Design the piece that joins the two edges of a rolled shroud from inside. The shroud is 304 stainless sheet, 1.5 mm thick, 579 mm in bore and 372 mm high, with an upright seam 1 mm wide. Heights run down from its front edge.

- Each edge has seven holes for 4 mm rivets, 2.7° from the seam's centre, from 54 mm down to 321 mm in steps of 44.5 mm.
- The second edge finds its place only when the shroud is strapped round its frame.
- With this piece fitted, the shroud slides over the frame from the front. The frame has a flat there, 284 mm from the axis. Its rear ring, from 352 mm down, has none.
- Rivet heads stand 2.4 mm high on the inside.
- High vacuum, 150 °C bake, about 250 °C in service.
- 40 a year.

The strip is 304 like the shroud, so both grow alike at 250 °C and the rivets are not sheared by heat. It is laser cut from 1.5 mm sheet and rolled to 289.5 mm outside radius, so that it lies against the shroud's bore.

Only one row of rivet holes is cut with the blank. The other is drilled later, when the strapped shroud shows where its second edge lies. All 14 holes are 4.1 mm.

An arc of 9° makes the strip 45 mm wide and leaves 9 mm from each rivet's centre to the long edge, over twice the rivet's diameter. It runs 10 mm past the end rivets, which makes it 287 mm long and stops it 21 mm short of the rear ring.

Strip and rivet head together stand 1.5 + 2.4 = 3.9 mm in from the bore. The flat leaves 5.2 mm at the rivets, so the shroud slides on freely.

CAD program (OpenSCAD, mm):

```openscad
// Seam strip.

$fn = 96;
eps = 0.01;

BODY_D = 582;
SHEET = 1.5;
INSIDE_R = BODY_D / 2 - SHEET;
SEAM = 185;
RIVET_HOLE = 4.1;
RIVET_ANGLES = [SEAM - 2.7, SEAM + 2.7];
RIVET_Z = [for (i = [0:6]) -54 - 44.5 * i];
STRIP_ARC = 9;  // backing strip
STRIP_Z = [RIVET_Z[6] - 10, RIVET_Z[0] + 10];

module radial(r, turns, heights) {
    for (a = turns, z = heights)
        rotate([0, 0, a])
            translate([r, 0, z])
                rotate([0, 90, 0])
                    children();
}

module hole(d, depth) {
    translate([0, 0, -depth])
        cylinder(d = d, h = depth + eps);
}

difference() {
    rotate([0, 0, SEAM - STRIP_ARC / 2])
        rotate_extrude(angle = STRIP_ARC, $fn = 1440)
            translate([INSIDE_R - SHEET, STRIP_Z[0]])
                square([SHEET, STRIP_Z[1] - STRIP_Z[0]]);
    radial(INSIDE_R, RIVET_ANGLES, RIVET_Z)
        hole(RIVET_HOLE, 2 * SHEET);
}
```
